- Carries the electronics in a robot's control box, so that all of it can be wired on the bench and put in as one unit.
- Datum: centre of the round connector in the box's floor, body 50 in diameter; y runs to the rear.
- Box walls, inside: x ±136.5, y −53.5 and 326.5.
- Higher up, the lid's rivet nuts reach in to x ±127.5 at y 255, and the two emergency stop buttons to x 95 at y 145 and to y 285 at x −70.
- Four M6 screws into the floor at (±112, 43) and (±112, 303), on spacers 10 high.
- Control board: six M3 at x −100, −25, 50 and y 53, 153.
- Computer, relay and converter: M4 at (98, 260), (−28, 260), (98, 187), (−28, 187), (95, 150), (95, 70).
- A post under the lid stands at (−55, 255), held by M8. It may pass down part of a 500 N push.
- Dry inside. Yearly need: 25.

Board and units should come off with the plate in place, and the floor lies only 10 mm below, so nuts underneath would be out of reach. The plate must hold the threads itself. In 4 mm aluminium an M4 thread has more than five turns. 5052 doesn't rust and helps to spread heat. One laser cut makes the outline and all holes; tapping follows. The program draws the threaded holes at the threads' full 3 and 4 mm; the laser must cut them at 2.5 and 3.3, or the taps find no metal.

The plate is 250 × 285 with 5 mm corners. It leaves 11.5 mm to the side and rear walls, but only 2.5 to the rivet nuts that it passes on its way down, so its leads must lie on top of it. The stop buttons reach in over the plate: they are fitted after it, and come out before it. The front edge lies at y 30, so it clears the connector's body by 5.

The M6 holes are 6.6 and the post's hole is 9. The post stands inside the four supports, so the plate bends under it; how much of a horse's push reaches it is to be tested.

The part in FreeCAD (millimetres):

```python
"""Board plate. The origin lies 125 behind the connector's centre, so y is 125 less here than in the brief; z = 0 is the underside."""

import FreeCAD as App
import Part
from FreeCAD import Vector
from math import cos, radians, sin


def polar(centre, radius, angle):
    """The point at that radius and angle from centre."""
    return centre[0] + radius * cos(radians(angle)), centre[1] + radius * sin(radians(angle))


SIDES = (1, -1)  # left, right
CLEAR = {3: 3.4, 4: 4.5, 5: 5.5, 6: 6.6, 8: 9, 10: 11, 12: 13, 14: 15.5}  # clearance holes, ISO 273
BOX_SCREWS = [(x, y) for x in (-112, 112) for y in (-82, 178)]
LID_POST = (-55, 130)
BOARD_PLATE_T = 4
BOARD_PLATE = (125, -95, 190)
BOARD = (-25, -22)
BOARD_SIZE = (160, 110)
BOARD_HOLES = [(a * (BOARD_SIZE[0] / 2 - 5), b * (BOARD_SIZE[1] / 2 - 5)) for a in (1, 0, -1) for b in SIDES]
BOX_UNITS = {"Computer": ((35, 135), (110, 90, 45), 0), "Converter": ((95, -15), (64, 44, 24), 90),
             "Safety relay": ((35, 62), (110, 45, 70), 0)}


def feet(unit):
    """The two screws of a bought unit on its plate."""
    centre, size, turn = unit
    return [polar(centre, s * (size[0] / 2 + 8), turn) for s in SIDES]


def shifted(point, by):
    return point[0] + by[0], point[1] + by[1]


def holes(d, *points):
    """Cylinders to cut through the plate."""
    return [Part.makeCylinder(d / 2, BOARD_PLATE_T + 2, Vector(px, py, -1)) for px, py in points]


x, front, rear = BOARD_PLATE
plate = Part.makeBox(2 * x, rear - front, BOARD_PLATE_T, Vector(-x, front, 0))
plate = plate.makeFillet(5, [e for e in plate.Edges if e.BoundBox.ZLength > BOARD_PLATE_T / 2])

result = plate.cut(
    holes(CLEAR[6], *BOX_SCREWS)
    + holes(CLEAR[8], LID_POST)
    + holes(3, *[shifted(BOARD, h) for h in BOARD_HOLES])
    + holes(4, *[q for unit in BOX_UNITS.values() for q in feet(unit)])
)
Part.show(result)
```
